- The part is a corner leg of a picking robot's bench frame. It carries the top frame above a steel base sheet.
- Datum: upper face of the base sheet, which is 6 mm thick and has a 12 mm vent hole under the middle of the leg.
- Above: two steel beams of 76 mm square tube meet at a mitred corner over the leg. Their underside is 916 mm above the datum.
- The outer faces of leg and beams should be flush, as guards stand close by.
- Load: up to 440 N of weight, and 40 N sideways that reverses with each pick. Both ends are held rigidly.
- The top should sway by less than 0.05 mm.
- Indoors, wet at times.
- 120 a year.

Sway decides here, since 440 N of weight is little for any steel leg. A 76 mm square tube with a 6 mm wall has a second moment of about 1.3 million mm⁴. With both ends held, 40 N moves the top by 40 x 916³ / (12 x 210,000 x 1,300,000) = 0.01 mm.

The width matches the beams, so the outer faces are flush, and one tube size can be bought for the frame.

The post is only sawn square to 916 mm. Its lower end meets a flat sheet, and its two inner walls meet the flat of the beams. Over its two outer walls the beams' edges are rounded to 9 mm, which leaves a groove that opens from 0.5 mm at the wall's inside to 9 mm at its outer face. This is filled with weld and ground flush. The post has no holes or end plates, as the vent in the base sheet lets hot air out during the last weld. It is welded at both ends and painted afterwards, because paint would spoil the welds.

The part in CadQuery (millimetres):

```python
"""Post."""

import cadquery as cq

AXIS_Z = 795
TUBE, TUBE_WALL, TUBE_R = 76, 6, 9
BENCH_T = 6
PLATE_UP = 203
PLATE_Z = AXIS_Z + PLATE_UP
POST_L = PLATE_Z - TUBE - BENCH_T


def tube(length):
    bore = TUBE - 2 * TUBE_WALL
    outer = cq.Workplane("XY").rect(TUBE, TUBE).extrude(length).edges("|Z").fillet(TUBE_R)
    inner = cq.Workplane("XY").rect(bore, bore).extrude(length).edges("|Z").fillet(TUBE_R - TUBE_WALL)
    return outer.cut(inner)


result = tube(POST_L)
```
